An actuator's carriage grips its rail between fixed wheels on one side and adjustable wheels on the other. This part hangs an adjustable wheel below the carriage plate and moves it at least 0.5 mm either way across the rail. The plate is 3 mm thick with a 7.2 mm hole. An M5 bolt with a 9 mm head enters from above and must clamp the plate itself. Below, an 8 mm shim on top of the wheel's bearings has to lie 6 mm under the plate. The fitter sets the wheel with a common hand tool while the bolt is loose; the bolt, at about 2 kN, then keeps the setting. The wheel carries up to 15 N along its axle plus its preload. Actuators are built at 500 a year, two of these in each, for dry indoor use.

Turning an off-centre bore is the simplest way to move the wheel. The 5.1 mm bore sits 0.6 mm off the axis, which gives 0.6 mm either way.

A 7.12 mm collar turns in the plate's hole with 0.08 mm of play. It is 2.5 mm long, so it stays 0.5 mm below the plate's top and the bolt's head bears on the plate. Beside the bore the collar's wall is down to 3.56 - 3.15 = 0.41 mm. That thin wall and the spanner flats are why I choose steel over aluminium.

The body is hexagon bar, 10 mm across flats and 6 mm long, so the flats come with the stock and the length sets the wheel's height. The collar is turned on the bar, and the bore is drilled off centre in a jig. Free-cutting steel suits both steps, and nickel plating keeps rust off.

The model, in CadQuery:

```python
"""Eccentric spacer."""

import math
import cadquery as cq

SPACER_L = 6  # V-slot standard; from the shim up to the plate's underside
SPACER_BORE = 5.1
ECCENTRIC_AF, COLLAR_D, COLLAR_L, THROW = 10, 7.12, 2.5, 0.6
EDGE = 0.2


def turned(profile):
    """A solid of revolution about Z from its (radius, z) corners."""
    return cq.Workplane("XZ").polyline(profile).close().revolve(360, (0, 0, 0), (0, 1, 0))


def hexagon_bar(across_flats, length):
    """A hexagon that stands on z = 0, with its corners turned off at both ends."""
    corner = across_flats / math.sqrt(3)
    flat, drop = across_flats / 2 - 0.1, (corner - across_flats / 2 + 0.2) * math.tan(math.radians(30))
    return (
        cq.Workplane("XY")
        .polygon(6, 2 * corner)
        .extrude(length)
        .intersect(turned([(0, 0), (flat, 0), (corner + 0.1, drop), (corner + 0.1, length - drop), (flat, length), (0, length)]))
    )


body = hexagon_bar(ECCENTRIC_AF, SPACER_L)
collar = (
    cq.Workplane("XY", origin=(0, 0, SPACER_L))
    .circle(COLLAR_D / 2)
    .extrude(COLLAR_L)
    .faces(">Z")
    .edges()
    .chamfer(EDGE)
)

result = (
    body.union(collar)
    .faces(">Z")
    .workplane(origin=(0, 0, 0))
    .pushPoints([(THROW, 0)])
    .hole(SPACER_BORE)
)
```
